A drone's flight controller, 44 x 70 mm and 55 g, stands on an adhesive pad on this part, which rides on four soft dampers. Taking the controller's centre as datum, the dampers' M3 threads are at x = ±59 and y = ±34 mm; each damper has 0.35 N/mm. Deck and controller together should weigh about 85 g, so that they float at 20 Hz while the rotors turn at 62 to 105 Hz. Six signal leads rise past the deck, 53 mm from the centre, at 0°, 60° and so on from the x axis, and must not rub on it. Make 20 a year for a sheltered bay.

The gyroscopes must move with the deck as one body, so it has to be stiff beside its dampers yet weigh only about 30 g. Lasered 7075 sheet, 2 mm thick, does both, needs no tooling and has no bends.

The middle is a rectangle of 46 x 72 mm, 1 mm larger than the controller all round. From it four arms, 12 mm wide, run out to the dampers. They lie at 30° to the x axis, midway between leads at 0° and 60°, so all six leads rise through open space.

Each arm stands out about 42 mm. Its stiffness is 3 x 72,000 x 8 / 42³, roughly 23 N/mm, or about 65 times the damper's. The softness therefore stays in the dampers, and the 20 Hz holds. Fillets of 3 mm ease the inner corners where the arms begin. The screw holes are 3.4 mm.

The part in CadQuery (millimetres):

```python
"""Controller deck."""

import math

import cadquery as cq

M3_CLEAR = 3.4
DECK_POST_AT = (59, 34)
DECK_T = 2
FC_SIZE = (44, 70, 14)


def corners(x, y):
    return [(x, y), (-x, y), (-x, -y), (x, -y)]


arm_length = 2 * math.hypot(*DECK_POST_AT) + 12
arm_angle = math.degrees(math.atan2(DECK_POST_AT[1], DECK_POST_AT[0]))

part = cq.Workplane("XY").rect(FC_SIZE[0] + 2, FC_SIZE[1] + 2).extrude(DECK_T)
for angle in (arm_angle, -arm_angle):
    part = part.union(
        cq.Workplane("XY").slot2D(arm_length, 12, angle).extrude(DECK_T)
    )

result = (
    part.edges("|Z")
    .filter(lambda e: abs(e.Center().x) < FC_SIZE[0])
    .fillet(3)
    .faces(">Z")
    .workplane(origin=(0, 0, DECK_T))
    .pushPoints(corners(*DECK_POST_AT))
    .hole(M3_CLEAR)
)
```
